- Upright halfway along each side of a coil winder's base frame. It ties the upper rails to the lower ones and holds two panels.
- Datum: X inward from the side rails' outer face, Y rearward from the front rails' ends, Z up from the lower rails' underside.
- Side rails, 70 wide and 50 high, meet it at Y 0 and Y 60, X 0 to 70. Cross rails, 50 square, meet it at X 80, Y 0 to 50. All lie at Z 0 to 50 and 503 to 553. The table lies at Z 553.
- Knee panel, at Y 0: M5 screws at X 29, Z 77.5, 276.5 and 475.5.
- Equipment plate, at Y 60: M5 screws at X 29, Z 77.5 and 475.5. It weighs 25 kg with its devices and hangs on two posts.
- Load: half of an 800 kg machine, 3.9 kN downward.
- Ordinary workshop. One post each side, 300 a year.

The rails need a landing on three faces, and the panels need threads that can be reached from one side only. A sawn length of S235 box section, 80 x 60 x 4 mm and 553 mm long, gives both.

- **Section.** The 80 mm face takes the 70 mm side rails and the 60 mm face the 50 mm cross rails, so each joint has 10 mm beside the rail for a weld.
- **Wall.** 4 mm gives an M5 screw 4 / 0.8 = 5 turns, so no nut is needed inside the tube. The load is no problem: 3,900 N / 975 mm² = 4 N/mm² at the screw holes.
- **Threads.** Three in front and two behind, cut after welding so that heat cannot pull them out of line. They lie symmetrically about mid-height, so the same post, turned end for end, serves the other side.
- **Lower end.** It stays open and lets air out during welding.

The post is painted with the frame.

CAD program (CadQuery, mm):

```python
"""Middle post, as it stands on the right. x points outward here, against the brief's X: X = 40 - x, Y = y + 30, Z = z."""

import cadquery as cq


def mid(span):
    return (span[0] + span[1]) / 2


def size(span):
    return span[1] - span[0]


def row(count, pitch, centre=0):
    return [centre + (k - (count - 1) / 2) * pitch for k in range(count)]


FRAME_Z = (107, 660)
TUBE_WALL = 4
POST_X = (497, 577)
MID_POST_Y = (465, 525)
KNEE_SCREW_X, KNEE_SCREW_ZS = 548, row(3, 199, mid(FRAME_Z))
SCREW_D = 5

# The post stands around its own origin, in the middle of its underside
width, depth, height = size(POST_X), size(MID_POST_Y), size(FRAME_Z)
screw_points = [(KNEE_SCREW_X - mid(POST_X), z - FRAME_Z[0]) for z in KNEE_SCREW_ZS]

bore = (
    cq.Workplane("XY")
    .rect(width - 2 * TUBE_WALL, depth - 2 * TUBE_WALL)
    .extrude(height)
    .edges("|Z")
    .fillet(TUBE_WALL)
)
post = (
    cq.Workplane("XY")
    .rect(width, depth)
    .extrude(height)
    .edges("|Z")
    .fillet(2 * TUBE_WALL)
    .cut(bore)
)

# Threads for the knee screws, through the front wall
knee_holes = (
    cq.Workplane("XZ", origin=(0, -depth / 2, 0))
    .pushPoints(screw_points)
    .circle(SCREW_D / 2)
    .extrude(-2 * TUBE_WALL)
)

# Threads for the mounting plate screws, through the back wall
mounting_plate_holes = (
    cq.Workplane("XZ", origin=(0, depth / 2, 0))
    .pushPoints(screw_points[::2])
    .circle(SCREW_D / 2)
    .extrude(2 * TUBE_WALL)
)

result = post.cut(knee_holes).cut(mounting_plate_holes)
```
